You're designing the carrier for a spinning laser head, 300 rpm, in a floor robot; 50,000 a year. Datum: head axis, floor z 0, x forward, y left.

- Three chassis posts end at z 58, at (-30, ±43) and (45, 0): 7.0 mm across, for 2.9 screws.
- Head bearing: 17 × 26 × 5, underside at z 62. Leads pass up the axis.
- Motor: hangs from z 58 at (40, -36), 6.2 mm boss, two M2 screws 16 mm apart along x. Belt plane z 65.
- Slotted sensor, snapped into a 5 × 3 mm opening at radius 20.5, 20° left of front.
- Above is a sprung yoke, underside z 70.65, hinged at x 47. It rests on a 5 mm coil spring at (-34.8, 0) and must stop after 1.5°. A wedged robot can push 31 N onto that stop.
- Its switch stands at (-31.5, -14.7), on a 2 mm locating peg of its own, screwed at (-28.5, -21.2) with a 2.2 screw.

Everything the laser needs in line should come from one tool, so bearing seat, motor face, sensor opening and yoke stop are one ABS moulding. The loads are small, but for the 31 N on the yoke stop, and the part lies indoors and dry.

A 2.2 mm plate at z 58 to 60.2 is drawn as a disc with an arm to each fixing, and a ribbed strip between the two rear posts. The bearing sits in a raised ring of 26.12 mm bore on a ledge, and is bonded; a press fit could pinch its thin rings. Two of the three posts get collars of 7.1 mm with flared mouths, which centre the head before the screws go in. A third would only fight them.

A 3.8 mm peg guides the coil spring and ends at z 68.8. At 31 N its 3.5 mm tip carries 31/9.7 = 3.2 MPa. With only an arm to each post, the plate under it is too weak, though. Each rear post takes 16.5 N through an arm about 18 mm wide and 37 mm long, up to the bearing's ring. With I = 18 × 2.2³/12 = 16 mm⁴ and 2300 MPa for ABS, that arm gives 16.5 × 37³/(3 × 2300 × 16) = 7.6 mm if it can tilt on its post, and still a quarter of that, 1.9 mm, if it's clamped rigidly. The yoke's whole travel at the peg is 2.2 mm, so such a plate doesn't stop it at 1.5°, and the head tilts with the plate.

So a strip 11 mm wide runs straight from one rear post to the other, with two ribs under it at x -26.5 and -33.5, each 1.5 mm thick at its root and 10 mm deep. They stop half a millimetre short of the posts, and pass beside the hole for the switch's peg. With I of about 700 mm⁴, drafted ribs included, the strip sags 33 × 86³/(48 × 2300 × 700) = 0.27 mm under the two posts' 33 N. The peg is 0.3 mm taller to take that up: a light knock brings the yoke onto it after 1.3°, and 31 N press it on to 1.5°. The ribs draw downward, as the collars do. The switch's screw gets a 3 mm boss below the plate, for thread length. The mould parts on the underside and needs no slides.

The model, in build123d:

```python
"""Lidar base."""

import math
from contextlib import contextmanager
from build123d import *

DRAFT, TALL = 1.0, 0.6  # degrees: on short faces, on tall ones
WALL = 2.2
PILOT = 2.3
CLEAR = 3.3
PILOT_S = 1.75
BOSS_S = 5.0
SIDES = (1, -1)  # front, rear: the motor's two screws
YOKE_X = 47
YOKE_Z = 71.9
YOKE_T = 2.5
YOKE_TILT = 1.5
YOKE_LOW = YOKE_Z - YOKE_T / 2
UNDER_Z = 11
LIDAR_Z, LIDAR_POSTS = 58, [(-30, 43), (-30, -43), (45, 0)]
LIDAR_BEARING_Z = 62
LIDAR_MOTOR = (40, -36)
LIDAR_MOTOR_HOLES = 16
CODE_R = 20.5
CODE_ANGLE = 20
CAP_SPRING_R = 34.8
CAP_SPRING_D = 5
CAP_SWITCH_ANGLE = 205
CAP_SWITCH_TAB = 7.2
STRIP_RIB_XS, STRIP_RIB_T, STRIP_RIB_H = (-26.5, -33.5), 1.5, 10  # under the strip between the rear posts
STRIP_SAG = 0.3  # with 31 N on the yoke's stop, rounded up


def slope(angle):
    return math.tan(math.radians(angle))


def polar(r, angle):
    return r * math.cos(math.radians(angle)), r * math.sin(math.radians(angle))


@contextmanager
def extruded(start, end, draft=DRAFT, mode=Mode.ADD, plane=Plane.XY):
    """Opens a sketch at start and extrudes it to end. It narrows on the way by draft, or widens if that is negative."""
    base = plane.offset(start)
    with BuildSketch(base) as sketch:
        yield sketch
    way = base.z_dir * math.copysign(1, end - start)
    solids = extrude([base * face for face in sketch.sketch_local.faces()], amount=abs(end - start), dir=way, mode=Mode.PRIVATE).solids()
    if draft:
        flanks = [[face for face in solid.faces() if abs(face.normal_at().dot(way)) < 0.5] for solid in solids]
        solids = [solid.draft(faces, Plane(base.origin, z_dir=way), draft) for solid, faces in zip(solids, flanks)]
    add(solids, mode=mode)


def removed(start, end, draft=DRAFT, plane=Plane.XY):
    return extruded(start, end, draft, Mode.SUBTRACT, plane)


def outline(*corners, mode=Mode.ADD):
    """A polygon in the open sketch; a third number rounds that corner."""
    with BuildSketch(mode=Mode.PRIVATE) as sketch:
        Polygon(*(corner[:2] for corner in corners), align=None)
        for corner in corners:
            if len(corner) > 2:
                fillet(sketch.vertices().sort_by_distance(corner[:2])[0], corner[2])
    add(sketch.sketch, mode=mode)


def revolved(*corners, at=(0, 0), mode=Mode.ADD):
    """A profile of (radius, z) turned about an upright axis."""
    with BuildSketch(Plane.XZ.shift_origin((at[0], 0, 0)).offset(-at[1])) as sketch:
        outline(*corners)
    revolve(sketch.sketch.faces(), Axis((*at, 0), (0, 0, 1)), mode=mode)


def discs(points, d, mode=Mode.ADD):
    with Locations(*points):
        Circle(d / 2, mode=mode)


def bosses(points, d, start, end, draft=DRAFT, plane=Plane.XY):
    with extruded(start, end, draft, plane=plane):
        discs(points, d)


def holes(points, d, start, end, draft=0, plane=Plane.XY):
    with removed(start, end, draft, plane):
        discs(points, d)


def web(a, ra, b, rb, mode=Mode.ADD):
    """Two discs and the straight web between them."""
    heading = math.degrees(math.atan2(b[1] - a[1], b[0] - a[0]))
    flare = math.degrees(math.acos((ra - rb) / math.dist(a, b)))
    touch = lambda centre, r, angle: tuple(c + d for c, d in zip(centre, polar(r, heading + angle)))
    with BuildLine(mode=Mode.PRIVATE) as rim:
        ThreePointArc(touch(a, ra, flare), touch(a, ra, 180), touch(a, ra, -flare))
        Line(touch(a, ra, -flare), touch(b, rb, -flare))
        ThreePointArc(touch(b, rb, -flare), touch(b, rb, 0), touch(b, rb, flare))
        Line(touch(b, rb, flare), touch(a, ra, flare))
    add(Face(rim.wire()), mode=mode)


def pilots(points, start, end, d=PILOT, plane=Plane.XY):
    holes(points, d, start, end, TALL, plane)


def around(r, angles):
    """Places on a circle, each with its x pointing outward."""
    return Locations(*(Location(polar(r, angle), angle) for angle in angles))


LIDAR_MOTOR_SCREWS = [(LIDAR_MOTOR[0] + s * LIDAR_MOTOR_HOLES / 2, LIDAR_MOTOR[1]) for s in SIDES]
CAP_SPRING = (-CAP_SPRING_R, 0)
CAP_SWITCH = Location((*polar(CAP_SPRING_R, CAP_SWITCH_ANGLE), LIDAR_Z + WALL), CAP_SWITCH_ANGLE + 90)
CAP_SWITCH_SCREW = tuple((CAP_SWITCH * Pos(CAP_SWITCH_TAB, 0)).position)[:2]
POST_D = 8

with BuildPart() as base:
    top = LIDAR_Z + WALL
    with extruded(LIDAR_Z, top, 0):
        Circle(26.5)
        for post in LIDAR_POSTS:
            web((0, 0), 14, post, 5.5)
        web(LIDAR_POSTS[0], 5.5, LIDAR_POSTS[1], 5.5)  # the strip that carries the yoke's stop
        Polygon(*LIDAR_POSTS[:2], (0, 0), align=None)  # leaves no slit between strip and disc
        web((0, 0), 20, LIDAR_MOTOR, 14)
        web((0, 0), 18, CAP_SPRING, 3.8)
        web((0, 0), 24, polar(CAP_SPRING_R - 4, CAP_SWITCH_ANGLE + 5), 9)
        discs([(0, 0), LIDAR_MOTOR], 6.4, Mode.SUBTRACT)
        discs(LIDAR_POSTS, CLEAR, Mode.SUBTRACT)
        discs(LIDAR_MOTOR_SCREWS, 2.3, Mode.SUBTRACT)
        with around(CODE_R, [CODE_ANGLE]):
            Rectangle(4.96, 2.96, mode=Mode.SUBTRACT)
    seat = LIDAR_BEARING_Z
    revolved((11.8, top), (15.3, top), (15.1, seat + 5), (13.4, seat + 5), (13.1, seat + 4.5), (13.06, seat + 2.7), (13.06, seat), (11.85, seat))  # bearing 6803, bonded in
    bosses(LIDAR_POSTS[1:], 10.8, LIDAR_Z, LIDAR_Z - 2)  # two collars centre it on its posts
    holes(LIDAR_POSTS[1:], POST_D - 2 * (LIDAR_Z - UNDER_Z) * slope(TALL) + 0.1, LIDAR_Z, LIDAR_Z - 2, -8)
    with extruded(LIDAR_Z, LIDAR_Z - STRIP_RIB_H, TALL):  # the strip's ribs stop just short of the posts
        with Locations(*((x, 0) for x in STRIP_RIB_XS)):
            Rectangle(STRIP_RIB_T, 2 * LIDAR_POSTS[0][1] - 6)
    peg = CAP_SPRING_D - 1.2  # guides the yoke's spring, and stops the yoke
    bosses([CAP_SPRING], peg, top, YOKE_LOW - (YOKE_X + CAP_SPRING_R + peg / 2 - 0.15) * slope(YOKE_TILT) + STRIP_SAG)
    bosses([CAP_SWITCH_SCREW], BOSS_S, LIDAR_Z, LIDAR_Z - 3)
    pilots([CAP_SWITCH_SCREW], top, LIDAR_Z - 3, PILOT_S)
    holes([polar(CAP_SPRING_R, CAP_SWITCH_ANGLE)], 2.2, LIDAR_Z, top)

result = base.part
```
